Motion for the robot's last axis has to cross the wrist's bend joint through a hollow reducer. Design the shaft that carries it.

Positions run along the shaft from the outer face of the first bearing, outward positive. Both bearings are 8 x 16 x 5 mm, with inner rings 10.6 mm outside. The first lies from -5 to 0, its outer ring backed at -5. The second lies from +43 to +48 in a belt wheel that turns at another speed. The narrowest passage between them is 13 mm.

Each end carries a bought pulley with 8 mm bore and a keyway for a 3 mm key. One belt's middle runs at -14 mm, the other's at +64 mm, and each pulley's toothed part is 12.5 mm wide. The outer pulley also has a hub, 7.5 mm long, on the side of the second bearing. A set screw holds each pulley along the shaft. A cover closes the space at +73 mm. Torque peaks at 0.5 N m, and each belt pulls sideways with up to 150 N, at 5700 rpm. The yearly need is 300.

Bending governs here. The outer belt pulls 18.5 mm beyond the second bearing's middle: 150 × 18.5 = 2.8 N m, or 55 MPa in an 8 mm journal. The load reverses with every turn, so I choose 42CrMo4 for its fatigue strength.

Between the bearings the shaft is 10 mm thick. That gives a 1 mm shoulder for each inner ring, stays under the rings' 10.6 mm, and clears the 13 mm passage by 1.5 mm all round. One shoulder sits at 0; the other stops 0.2 mm short of the second bearing, so the two never clamp each other.

Both 8 mm ends pass the middle of their pulleys, for a total length of 90.5 mm. Each has a closed keyseat, 3 x 8 mm and 1.8 mm deep. The keys go in after the bearings, which pass over the bare journals.

The part is turned from 10 mm bright bar, whose outside needs no cut in the middle. The keyseats are milled and the journals ground for the bearings. A grinding wheel cannot reach into a square corner at a shoulder, and an inner ring could ride on what is left there. So each journal has a relief groove at its shoulder, 1 mm wide and 0.2 mm deep, with a 0.2 mm radius at the shoulder's foot to soften the notch; on the 7.6 mm left, bending gives at most 64 MPa before the notch's effect, which 42CrMo4 still bears.

The model, in build123d:

```python
"""Twist shaft. It lies along z, outward positive; the brief's zero, the first bearing's outer face, is at z = 49."""

import math
from dataclasses import dataclass, replace
from build123d import *

X, Y, Z = Vector(1, 0, 0), Vector(0, 1, 0), Vector(0, 0, 1)
ADD = Mode.ADD
CUT = Mode.SUBTRACT
PITCH = {2.5: 0.45, 3: 0.5, 4: 0.7, 5: 0.8, 6: 1, 8: 1.25, 10: 1.5, 12: 1.75}
CAP = "ISO4762"
SUNK = "ISO10642"
LEAD_IN = 0.5


def across(x, y=0, z=0):
    """A plane that looks toward +x; it is drawn in y, z."""
    return Plane((x, y, z), Y, X)


def polar(radius, angle):
    return radius * math.cos(math.radians(angle)), radius * math.sin(math.radians(angle))


def ring(circle, count, z=0, start=None):
    start = 180 / count if start is None else start
    return tuple((*polar(circle / 2, start + 360 * k / count), z) for k in range(count))


def spot(place, point):
    return (place * Pos(Vector(point))).position


def heading(place, way):
    return spot(place, way) - place.position


@dataclass(frozen=True)
class Screws:
    """Like screws in one joint face. way points to their heads; grip is what they clamp, sink the counterbore over it, wall what they pass beyond the face."""
    points: tuple
    way: Vector
    d: float
    length: float
    grip: float
    kind: str = CAP
    sink: float = 0
    wall: float = 0
    washer: float = 0
    nut: bool = False

    @property
    def thread_depth(self):
        return self.wall + 2.5 * PITCH[self.d] if self.wall else self.length - self.grip - self.washer + 2 * PITCH[self.d]

    @property
    def drill_depth(self):
        return self.thread_depth + (0 if self.wall else 2 * PITCH[self.d])

    @property
    def size(self):
        return f"{self.kind} M{self.d}x{self.length}"

    def moved(self, place):
        return replace(self, points=tuple(spot(place, p) for p in self.points), way=heading(place, self.way))


@dataclass(frozen=True)
class Seat:
    """A machined bore: its mouth, the way out, its size, and its lead-in chamfer. over: how far the cut clears above the mouth."""
    mouth: tuple
    way: Vector
    d: float
    depth: float
    lead: float = 0
    over: float = 0

    def moved(self, place):
        return replace(self, mouth=spot(place, self.mouth), way=heading(place, self.way))


def cord_seat(mouth, size):
    """The recess of a face O-ring."""
    return Seat(mouth, Z, size[0] + 2 * size[1], 0.75 * size[1])


@dataclass(frozen=True)
class Reducer:
    """A bought reducer. Its output face lies on z = 0 and its case above."""
    case: tuple  # diameter, top
    flange: tuple  # diameter, from, to
    flange_bolts: tuple  # circle, count, thread, length
    output: float
    pilot: float  # how deep the output sits in its link
    output_bolts: tuple  # circle, count, thread, length, grip
    dowel: tuple  # diameter, length, radius
    bore: float
    shaft: tuple  # input: diameter, inner end, outer end
    shaft_bolts: tuple  # circle, count, thread, length, grip
    clamp: tuple = (0, 0, 0)  # steel ring under the output screws: across, bore, thickness
    port: tuple = ()  # where old grease leaves the output face: radius, angle
    output_kind: str = CAP

    @property
    def case_screws(self):
        circle, count, d, length = self.flange_bolts
        return Screws(ring(circle, count, self.flange[2]), -Z, d, length, self.flange[2] - self.flange[1])

    @property
    def output_screws(self):
        return Screws(ring(*self.output_bolts[:2]), -Z, *self.output_bolts[2:], self.output_kind, washer=self.clamp[2])

    @property
    def input_screws(self):
        return Screws(ring(*self.shaft_bolts[:2], self.shaft[2]), Z if self.shaft[2] > 0 else -Z, *self.shaft_bolts[2:])

    @property
    def case_seat(self):
        return Seat((0, 0, self.flange[2]), -Z, self.case[0], self.case[1] - self.flange[2] + 1, LEAD_IN)

    @property
    def output_seat(self):
        return Seat((0, 0, self.pilot), Z, self.output, self.pilot, LEAD_IN)

    @property
    def dowel_seat(self):
        return Seat((self.dowel[2], 0, 0), Z, self.dowel[0], self.dowel[1] / 2 + 0.5)

    @property
    def port_seat(self):
        return cord_seat((*polar(*self.port), 0), PORT_CORD)


@dataclass(frozen=True)
class Servo:
    """A bought servo motor with brake and encoder. Its flange lies on z = 0, its shaft points up, its sockets are on +y."""
    square: float
    length: float
    cap: tuple  # encoder: diameter, length
    pilot: tuple  # diameter, height
    bolts: tuple  # circle, thread, length, flange thickness
    shaft: tuple  # diameter, shoulder, end
    key: float
    sockets: tuple  # plug, mouth, way out, (across, deep); a "lead" leaves the encoder's cap

    @property
    def screws(self):
        return Screws(ring(self.bolts[0], 4), -Z, *self.bolts[1:])

    @property
    def seat(self):
        return Seat((0, 0, 0), -Z, self.pilot[0], self.pilot[1] + 0.5, LEAD_IN)


BEND_UNIT = Reducer((62, 34), (80, 9, 16), (71, 8, 3, 16), 52, 2, (40, 8, 4, 12, 7), (3, 6, 20), 14, (30, 10, 39), (24, 4, 2.5, 16, 10), output_kind=SUNK)
TWIST_MOTOR = Servo(40, 102, (34, 18), (30, 2.5), (46, 3, 10, 5), (8, 3, 25), 3, (("lead", (0, 20, -93), (0, 1, 0), (9, 6)),))
PULLEY_W = 12
PULLEY_PILOT = 2
PULLEY_FLANGE = (3, 1)
LONG_BELT_Y = 113
CROSS_BELT_Y = 35
SHAFT_D, SHAFT_Y, SHAFT_BEARING, SHAFT_FLOAT, SHAFT_KEY = 10, (28.5, 119), (8, 16, 5), 0.2, (3, 8)  # key: square, length
SHAFT_KEYS_Y = (CROSS_BELT_Y, LONG_BELT_Y - 3)
SHAFT_RELIEF = (1, 0.2)  # the grinding wheel runs out in it at each shoulder: width, depth
PORT_CORD = (6, 2)
BEND_Y = 49


def outline(corners):
    """A polygon; a third number rounds that corner."""
    with BuildSketch() as sketch:
        Polygon(*[c[:2] for c in corners], align=None)
        for corner in corners:
            if len(corner) > 2:
                fillet(sketch.vertices().sort_by_distance((*corner[:2], 0))[0], corner[2])
    return sketch.sketch


def prism(plane, sketch, amount, mode=ADD, taper=0):
    """The sketch, laid on the plane and extruded along its normal."""
    extrude(plane * sketch, abs(amount), dir=plane.z_dir * math.copysign(1, amount), taper=taper, mode=mode)


def turned(plane, profile, mode=ADD):
    """A profile of (radius, height), revolved about the plane's normal."""
    revolve(plane.location * (Plane.XZ * outline(profile)), Axis(plane.origin, plane.z_dir), mode=mode)


def keyway_depth(motor):
    return motor.shaft[0] / 2 + motor.key / 2 - 0.2


BEND_PULLEY_W = PULLEY_W - PULLEY_FLANGE[1]
SHAFT_BEARINGS_Y = (BEND_Y - SHAFT_BEARING[2], BEND_Y + BEND_UNIT.shaft[2] - PULLEY_PILOT + BEND_PULLEY_W - SHAFT_BEARING[2])


def twist_shaft_profile():
    (start, end), seat, body = SHAFT_Y, SHAFT_BEARING[0] / 2, SHAFT_D / 2
    shoulder = SHAFT_BEARINGS_Y[1] - SHAFT_FLOAT
    width, depth = SHAFT_RELIEF
    floor = seat - depth
    return ((seat - 0.3, start), (seat, start + 0.3), (seat, BEND_Y - width), (floor, BEND_Y - width + depth), (floor, BEND_Y, depth), (body, BEND_Y),
            (body, shoulder), (floor, shoulder, depth), (floor, shoulder + width - depth), (seat, shoulder + width), (seat, end - 0.3), (seat - 0.3, end))


KEYSEAT_FLOOR = keyway_depth(TWIST_MOTOR) - 0.1 - SHAFT_KEY[0]


def key_outline():
    with BuildSketch() as sketch:
        SlotOverall(*SHAFT_KEY[::-1], rotation=90)
    return sketch.sketch


with BuildPart() as shaft:
    turned(Plane.XY, ((0, SHAFT_Y[0]), *twist_shaft_profile(), (0, SHAFT_Y[1])))
    for at in SHAFT_KEYS_Y:
        prism(across(KEYSEAT_FLOOR, 0, at), key_outline(), SHAFT_KEY[0], CUT)

result = shaft.part
```
